This is the lower half and frame of a flat servo gearbox. Positions are in mm from the output axis, with z up from the underside.
- Joint face with the lid at z = 8, outline 95 x 60, x from -70.5 to 24.5. Six M2.5 screws at (-60.5, ±26), (20, ±26), (-11, -26) and (-6.5, 26); two 3 mm dowels at (-20, 25.5) and (-49, -25.5).
- Output bush: body 15 across, 8 long, pointing down; its 17.5 flange rests at z = 2.
- Gear pins, tops at z = 16.4: 3 x 14 at (-47.8, 13.1), 4 x 20 at (-32.2, 12.4) and (-25.6, -6.9). Gear shims rest at z = 6.4, 2 and 2.
- Motor below at (-52, 0): 13 mm boss, two M3 screws 25 apart at 30 degrees to x.
- Circuit board 8 below, on four M4 studs, 25 x 35 about the axis.
- Loads: up to 1.8 kN on the third pin, shared with the lid; 0.9 kN at the bush.
- Any mould or die must open straight. 4,000 a year.

The base holds every axis, so its bores must lie true to each other. I die-cast it in A380, which pays at 4,000 a year, and cut the joint face, seats and bores from above in one clamping.

Walls are 2.2 mm at the joint and the floor is 1.8. Draft is at least 2 degrees outside and 4 inside, so the die opens straight.

The 20 mm pins reach down to z = -3.6, well below the floor. They get bosses 8 mm across that end at -5.8, with 1 mm of room under each pin for trapped air and scatter in length. The short pin stands in a tall boss inside instead. The bush collar ends at -6, 2 mm clear of the board.

Four posts, 8 across and 8 high, carry the board. They are faced and tapped 5.6 deep from below, in a second clamping. The motor's boss is centred in a 13.05 bore, and its screws go in from inside on small raised pads.

The part in CadQuery (millimetres):

```python
"""Base."""

import math
import cadquery as cq


def polar(centre, radius, degrees):
    return centre[0] + radius * math.cos(math.radians(degrees)), centre[1] + radius * math.sin(math.radians(degrees))


def bearing_to(a, b):
    return math.degrees(math.atan2(b[1] - a[1], b[0] - a[0]))


CASE_L, CASE_W, CASE_H = 95, 60, 16
SQUARE_END = 24.5
ARCH_RISE = 7
CORNER_R = 3.5
SEAM = CASE_H / 2
SIDE_WALL = 2.2
FLOOR = 1.8
OUTER_DRAFT, INNER_DRAFT = 2, 4
CAST_FILLET = 0.8
PAD = 0.2  # machined seats stand proud of the floor
LOW_SEAT = FLOOR + PAD
LEAD_IN = 0.3
CASE_SCREW_Y = 26
CASE_SCREWS = [(x, side * CASE_SCREW_Y) for side, middle in ((-1, -11), (1, -6.5)) for x in (-60.5, middle, 20)]  # the middle pair is staggered
CASE_SCREW_D = 2.5
CASE_THREAD_L = 5.6
SCREW_BOSS_R = 4
DOWELS = [(-20, 25.5), (-49, -25.5)]
DOWEL_D = 3
DOWEL_BOSS_R = 3.4
DOWEL_SEAT_L = 4.6
TAP_ROOM = 1.2
PIN_PRESS = -0.02
COLLAR_D = 19
POST_PITCH = (25, 35)
POSTS = [(sx * POST_PITCH[0] / 2, sy * POST_PITCH[1] / 2) for sx in (-1, 1) for sy in (-1, 1)]
POST_D, POST_H, POST_THREAD_L = 8, 8, 5.6
POST_SCREW_D = 4
PIN_BOSS_D, PIN_BOSS_FLOOR = 8, 1.2
BUSH_D = 15
BUSH_L = 8
BUSH_SEAT_D = 18.5
MOTOR_AT = (-52, 0)
MOTOR_PILOT = 13.05
MOTOR_SCREW_PITCH, MOTOR_SCREW_ANGLE, MOTOR_SCREW_HOLE = 25, 30, 3.4
MOTOR_SCREWS = [polar(MOTOR_AT, side * MOTOR_SCREW_PITCH / 2, MOTOR_SCREW_ANGLE) for side in (-1, 1)]
MOTOR_PAD_D = 6.4
MODULE = {1: 0.5, 2: 0.6, 3: 0.8, 4: 1.0}
PINION_TEETH = {1: 14, 2: 12, 3: 12, 4: 12}
WHEEL_TEETH = {1: 41, 2: 40, 3: 39, 4: 41}
CENTRES = {s: MODULE[s] * (PINION_TEETH[s] + WHEEL_TEETH[s]) / 2 for s in MODULE}
AXLE = {0: MOTOR_AT, 4: (0, 0)}
AXLE[3] = polar(AXLE[4], CENTRES[4], 195)
AXLE[2] = polar(AXLE[3], CENTRES[3], 109)
SPAN = math.dist(AXLE[0], AXLE[2])
AXLE[1] = polar(AXLE[0], CENTRES[1], bearing_to(AXLE[0], AXLE[2]) + math.degrees(math.acos((CENTRES[1] ** 2 + SPAN ** 2 - CENTRES[2] ** 2) / (2 * CENTRES[1] * SPAN))))
SHIM_T = 0.3
PINION_W = {0: 5, 1: 4, 2: 4.6, 3: 6.6}
WHEEL_Z = {1: 10.7, 2: 6.9, 3: 2.3, 4: 6.9}  # undersides
GEAR_LOW = {1: WHEEL_Z[1] - PINION_W[1], 2: WHEEL_Z[2] - PINION_W[2], 3: WHEEL_Z[3]}
BASE_SEAT = {n: GEAR_LOW[n] - SHIM_T for n in GEAR_LOW}
SEAT_D = {1: 6.4, 2: 7.6, 3: 8}
PIN_D, PIN_L = {1: 3, 2: 4, 3: 4}, {1: 14, 2: 20, 3: 20}
PIN_TOP = 16.4
PIN_FOOT = {n: PIN_TOP - PIN_L[n] for n in PIN_L}  # the pins are pressed to their height, by a punch that stops on the joint face
PIN_ROOM = 1  # under each pin, for the scatter of its length and the air in the blind hole
PIN_FLOOR = {n: PIN_FOOT[n] - PIN_ROOM for n in PIN_L}


def case_outline():
    """The housing's outline at the seam."""
    apex = SQUARE_END - CASE_L
    outline = (
        cq.Workplane("XY")
        .moveTo(apex + ARCH_RISE, -CASE_W / 2)
        .lineTo(SQUARE_END, -CASE_W / 2)
        .lineTo(SQUARE_END, CASE_W / 2)
        .lineTo(apex + ARCH_RISE, CASE_W / 2)
        .threePointArc((apex, 0), (apex + ARCH_RISE, -CASE_W / 2))
        .close()
        .val()
    )
    return outline.fillet2D(CORNER_R, outline.Vertices())


def room_outline():
    """The gear room at the seam, between the screw and dowel bosses."""
    blend = 1.6
    wall_x, wall_y = SQUARE_END - SIDE_WALL, CASE_W / 2 - SIDE_WALL
    arch_r = (ARCH_RISE ** 2 + (CASE_W / 2) ** 2) / (2 * ARCH_RISE)
    arch_at = (SQUARE_END - CASE_L + arch_r, 0)
    arch_r -= SIDE_WALL
    bosses = sorted([(at, SCREW_BOSS_R) for at in CASE_SCREWS] + [(at, DOWEL_BOSS_R) for at in DOWELS])
    first_x, last_x = bosses[0][0][0], bosses[-1][0][0]
    around = [b for b in bosses if b[0][1] < 0] + [b for b in reversed(bosses) if b[0][1] > 0]

    # where the blends on both sides of each boss touch the wall and the boss, anticlockwise
    touches = []
    for (x, y), radius in around:
        side, reach = math.copysign(1, y), radius + blend
        ends = []
        for way in (side, -side):
            if way > 0 and x == last_x:  # the square end
                centre = (wall_x - blend, y - side * math.sqrt(reach ** 2 - (wall_x - blend - x) ** 2))
                wall = (wall_x, centre[1])
            elif way < 0 and x == first_x:  # the arched end
                far, near = math.dist(arch_at, (x, y)), arch_r - blend
                turn = math.degrees(math.acos((far ** 2 + near ** 2 - reach ** 2) / (2 * far * near)))
                bearing = bearing_to(arch_at, (x, y)) + side * turn
                centre, wall = polar(arch_at, near, bearing), polar(arch_at, arch_r, bearing)
            else:
                centre = (x + way * math.sqrt(reach ** 2 - (wall_y - blend - abs(y)) ** 2), side * (wall_y - blend))
                wall = (centre[0], side * wall_y)
            ends.append((wall, polar((x, y), radius, bearing_to((x, y), centre))))
        (wall_in, boss_in), (wall_out, boss_out) = ends
        touches.append((wall_in, boss_in, boss_out, wall_out))

    first, *others = touches
    room = cq.Workplane("XY").moveTo(*first[-1])
    for wall_in, *arcs in others:
        room = room.lineTo(*wall_in)
        for point in arcs:
            room = room.tangentArcPoint(point, relative=False)
    for point in first:
        room = room.tangentArcPoint(point, relative=False)
    return room.close().val()


def half_shell():
    """The open lower half of the housing."""
    seam = cq.Workplane("XY", origin=(0, 0, SEAM))
    hollow = (
        seam.placeSketch(cq.Sketch().face(room_outline()))
        .extrude(-(SEAM - FLOOR), taper=INNER_DRAFT)
        .faces("<Z").edges().fillet(CAST_FILLET)
    )
    shell = (
        seam.placeSketch(cq.Sketch().face(case_outline()))
        .extrude(-SEAM, taper=OUTER_DRAFT)
        .faces("<Z").edges().fillet(0.3)
    )
    return shell.cut(hollow)


def boss(at, d, root, tip, draft=OUTER_DRAFT, blend=0.0):
    """A drafted boss, d across at its tip, with a blend at its root."""
    way, rise = math.copysign(1, tip - root), abs(tip - root)
    foot = d / 2 + rise * math.tan(math.radians(draft))
    points = [(0, root - way * 0.2), (foot + 1.2 * blend, root - way * 0.2)]
    if blend:
        points.append((foot + 1.2 * blend, root))
    points += [(foot, root), (d / 2, tip), (0, tip)]
    section = cq.Sketch().polygon(points + points[:1])
    if blend:
        section = section.vertices(cq.selectors.NearestToPointSelector((foot, root, 0))).fillet(blend).reset()
    return cq.Workplane("XZ", origin=(*at, 0)).placeSketch(section).revolve(360, (0, 0, 0), (0, 1, 0))


def hole(at, d, mouth, end, lead=LEAD_IN):
    """The room of a hole along z, with a lead-in at its mouth."""
    way = math.copysign(1, end - mouth)
    points = [(0, mouth), (d / 2 + lead, mouth)]
    if lead:
        points.append((d / 2, mouth + way * lead))
    points += [(d / 2, end), (0, end)]
    return cq.Workplane("XZ", origin=(*at, 0)).polyline(points).close().revolve(360, (0, 0, 0), (0, 1, 0))


def seat_boss(at, d, root, seat):
    """A boss inside the housing whose end is faced to the height seat."""
    tall = abs(seat - root) > 2 * CAST_FILLET
    return boss(at, d, root, seat, INNER_DRAFT if tall else 20, CAST_FILLET * tall)


def base_casting():
    """The base without its holes."""
    base = half_shell()
    inside = [seat_boss(AXLE[n], SEAT_D[n], FLOOR, BASE_SEAT[n]) for n in BASE_SEAT]
    inside += [seat_boss(AXLE[4], BUSH_SEAT_D, FLOOR, LOW_SEAT)] + [seat_boss(at, MOTOR_PAD_D, FLOOR, LOW_SEAT) for at in MOTOR_SCREWS]
    outside = [boss(at, POST_D, 0, -POST_H, blend=CAST_FILLET) for at in POSTS]
    outside += [boss(AXLE[n], PIN_BOSS_D, 0, PIN_FLOOR[n] - PIN_BOSS_FLOOR, 3, CAST_FILLET) for n in (2, 3)]
    outside += [boss(AXLE[4], COLLAR_D, 0, LOW_SEAT - BUSH_L, blend=CAST_FILLET)]
    for solid in inside + outside:
        base = base.union(solid)
    return base


base = base_casting()
holes = [hole(AXLE[4], BUSH_D, LOW_SEAT, -POST_H), hole(MOTOR_AT, MOTOR_PILOT, 0, FLOOR + 0.1)]
holes += [hole(AXLE[n], PIN_D[n] + PIN_PRESS, BASE_SEAT[n], PIN_FLOOR[n]) for n in PIN_D]
holes += [hole(at, DOWEL_D + PIN_PRESS, SEAM, SEAM - DOWEL_SEAT_L) for at in DOWELS]
holes += [hole(at, MOTOR_SCREW_HOLE, LOW_SEAT, 0, 0) for at in MOTOR_SCREWS]
holes += [hole(at, CASE_SCREW_D, SEAM, SEAM - CASE_THREAD_L, 0.2) for at in CASE_SCREWS]
holes += [hole(at, CASE_SCREW_D - 0.45, SEAM, SEAM - CASE_THREAD_L - 0.8, 0) for at in CASE_SCREWS]
holes += [hole(at, POST_SCREW_D, -POST_H, POST_THREAD_L - POST_H, 0.3) for at in POSTS]
holes += [hole(at, POST_SCREW_D - 0.7, -POST_H, POST_THREAD_L + TAP_ROOM - POST_H, 0) for at in POSTS]
for room in holes:
    base = base.cut(room)

result = base
```
